Under the deck of a bag gripper, two shafts swing the combs that hold the bag. Each shaft hangs from two of these supports.

From the shaft's axis and the support's middle:

- The deck's flat underside is 80 mm above the axis. It is 12 mm thick and has rows of 9 mm holes at 30 mm pitch, square to the shaft, so that the support can be moved in steps.
- Shaft 25 mm, in a ball bearing 6005 (47 mm outside, 12 mm wide). A loose collar on the shaft holds the inner ring from the comb's side.
- Room along the shaft: 28 mm towards the comb's arm, 43 mm the other way.
- Below the shaft, the upper ends of the comb's tines swing past under the support, 32 mm from the axis.
- Load: up to 2.3 kN sideways, square to the shaft, when an air cylinder stalls.
- Light weight counts, as the robot carries it.
- 800 a year, in cement dust.

The worst load acts 80 mm below the deck and bends the support with 2.3 kN × 80 mm = 184 N m. A block 60 mm wide and 36 mm thick takes that with 184,000 / 21,600 = 9 MPa at its top, so aluminium is strong enough and saves weight.

Two M8 threads 30 mm apart match neighbouring holes of the deck's row, so the hanger moves one step at a time. The outer screw sees about 3.7 kN. The threads are 18 mm deep, since they are cut in aluminium.

The bearing's seat is bored 12 mm deep from the comb's side. Behind it the bore narrows to 41 mm, which leaves a 3 mm shoulder for the outer ring. The support keeps no dust out, as both faces of the bearing lie open. A plain 6005 would fill with cement, so the bearing is a 6005-2RS, which has a rubber seal on each side and the same size. It comes greased, and is changed whole when its seals wear. The lower end is rounded at 30 mm about the shaft, which clears the tines by 2 mm. Milling from flat bar needs no special tool, and black anodising protects the surface while the dust is dry. Damp cement eats both the anodising and the aluminium, so the dust must come off before it gets wet.

The part in FreeCAD (millimetres):

```python
"""Hanger. A block with a round end about its bearing; its flat top lies toward +Y."""

import FreeCAD as App
import Part
from FreeCAD import Vector

PITCH = {3: 0.5, 4: 0.7, 5: 0.8, 6: 1, 8: 1.25, 10: 1.5, 12: 1.75, 14: 2, 16: 2, 20: 2.5}
PRESS = 0.04
FRAME_THICK = 12
WIDTH_STEP, WIDTHS = 30, 4
SHAFT_Z = -92
HANGER_THICK = 36
HANGER_R = 30
BALL_OUTSIDE = 47  # bearing 6005-2RS, sealed on both sides against cement dust
BALL_WIDTH = 12
HOLE_ROW = [WIDTH_STEP * (k - 0.5) for k in range(WIDTHS + 1)]  # the deck's holes, outward from the hanger's middle; its screws take two neighbours


def turned(profile):
    """A solid of revolution about Z from points (r, z)."""
    points = [Vector(r, 0, z) for r, z in profile]
    face = Part.Face(Part.makePolygon(points + points[:1]))
    return face.revolve(Vector(0, 0, 0), Vector(0, 0, 1), 360)


def tap(at, d, depth):
    """A tapped hole down from the flat top, with its core drilled deeper."""
    down = Vector(0, -1, 0)
    thread = Part.makeCylinder(d / 2, depth, at, down)
    core = Part.makeCylinder(d / 2 - PITCH[d] / 2, depth + 2 * PITCH[d], at, down)
    return [thread, core]


HANGER_DROP = -SHAFT_Z - FRAME_THICK

top = HANGER_THICK / 2
left, right = Vector(-HANGER_R, 0, -top), Vector(HANGER_R, 0, -top)
top_left, top_right = Vector(-HANGER_R, HANGER_DROP, -top), Vector(HANGER_R, HANGER_DROP, -top)
outline = Part.Wire([
    Part.Arc(left, Vector(0, -HANGER_R, -top), right).toShape(),
    Part.LineSegment(right, top_right).toShape(),
    Part.LineSegment(top_right, top_left).toShape(),
    Part.LineSegment(top_left, left).toShape(),
])
hanger = Part.Face(outline).extrude(Vector(0, 0, HANGER_THICK))

# the bearing's seat with its lead, and the smaller bore through its shoulder
seat_r = (BALL_OUTSIDE - PRESS / 2) / 2
bore_r = (BALL_OUTSIDE - 6) / 2
lead = 0.5
hanger = hanger.cut(turned([
    (0, top + 1),
    (seat_r + lead, top + 1),
    (seat_r + lead, top),
    (seat_r, top - lead),
    (seat_r, top - BALL_WIDTH),
    (bore_r, top - BALL_WIDTH),
    (bore_r, -top - 1),
    (0, -top - 1),
]))

for s in HOLE_ROW[:2]:
    for cutter in tap(Vector(s, HANGER_DROP, 0), 8, 18):
        hanger = hanger.cut(cutter)

result = hanger
Part.show(result)
```
